- The job: keep a cable harness off a fast hollow shaft that it passes through, in the base joint of a robot.
- Datum: the reducer's mounting face, on the shaft's axis.
- The shaft has a 29 mm bore, runs from 0.5 to 70 mm beyond the face, and turns at up to 4,130 rpm.
- On the other side of the face, the housing has a recess of 48 mm diameter, 3 mm deep, with a 34 mm hole in its floor for the harness. The reducer closes it and covers everything outside 36 mm diameter.
- The harness is 16 loose lines, 19 mm across in all. It twists half a turn each way over about 210 mm, inside the part and beyond it, and its next grip is over 60 mm beyond the shaft's end.
- Dry, 0 to 40 °C, no dust allowed.
- Yearly need: 300.

Between a 29 mm shaft and a 19 mm harness there is 5 mm all round. The sleeve takes 1.5 mm of it: a 1 mm wall and a 0.5 mm gap to the shaft. That leaves a 26 mm bore, in which the lines can twist freely.

Acetal is chosen because the lines slide on it dry. It is turned from bar in one piece with its flange.

The flange is 47.9 mm across and 2.9 mm thick, so it fits the recess and the reducer traps it. No screws are needed, and the sleeve can't tilt as far as the shaft. The flange is 0.1 mm thinner than the recess is deep, on the reducer's side: at the full 3 mm it would have no play in depth, and if it came out any thicker it would hold the reducer off its mounting face. Its thickness is held to 0.05 mm either way, and the housing's designer is asked for the same on the recess's depth. The play is then 0.2 mm at most, so at the shaft's end the tube can lean 0.2 × 70 / 47.9 = 0.3 mm and shift 0.05 mm, within its 0.5 mm gap.

The tube reaches 76 mm from the face, 6 mm past the shaft's end, so no line can touch the turning edge. The mouth in the flange opens to 29 mm, to spare the lines where they enter. At the other end the bore's edge is rounded to a 0.5 mm radius, because the twisting lines would chafe on a square one and shed dust.

CAD program (FreeCAD, mm):

```python
"""Swivel sleeve."""

import FreeCAD as App
import Part
from FreeCAD import Vector

SLEEVE_1 = (28, 26, 48, 76, 0.1, 0.1)  # the flange's thickness is held to 0.05 either way
SLEEVE_FLANGE = 3  # depth of a flange's recess


def turned(outline):
    """Revolves an outline of (diameter, coordinate along the axis[, corner radius]) about the Z axis."""
    points = [Vector(p[0] / 2, 0, p[1]) for p in outline]
    section = Part.Face(Part.makePolygon(points + points[:1]))
    solid = section.revolve(Vector(0, 0, 0), Vector(0, 0, 1), 360)
    for corner in outline:
        if len(corner) > 2:
            diameter, level, radius = corner
            edges = [
                e for e in solid.Edges
                if isinstance(e.Curve, Part.Circle)
                and abs(e.Curve.Radius - diameter / 2) < 1e-6
                and abs(e.Curve.Center.z - level) < 1e-6
            ]
            solid = solid.makeFillet(radius, edges)
    return solid


def sleeve_outline(sizes):
    """Keeps the harness off the fast hollow shaft; the flange lies under z = 0, and the bore's far edge is rounded to spare the lines."""
    outside, inside, flange, length, play, gap = sizes
    return [
        (inside + 3, -SLEEVE_FLANGE),
        (flange - play, -SLEEVE_FLANGE),
        (flange - play, -gap),
        (outside, -gap),
        (outside, length),
        (inside, length, 0.5),
        (inside, 1.5 - SLEEVE_FLANGE),
    ]


sleeve = turned(sleeve_outline(SLEEVE_1))

result = sleeve
Part.show(result)
```
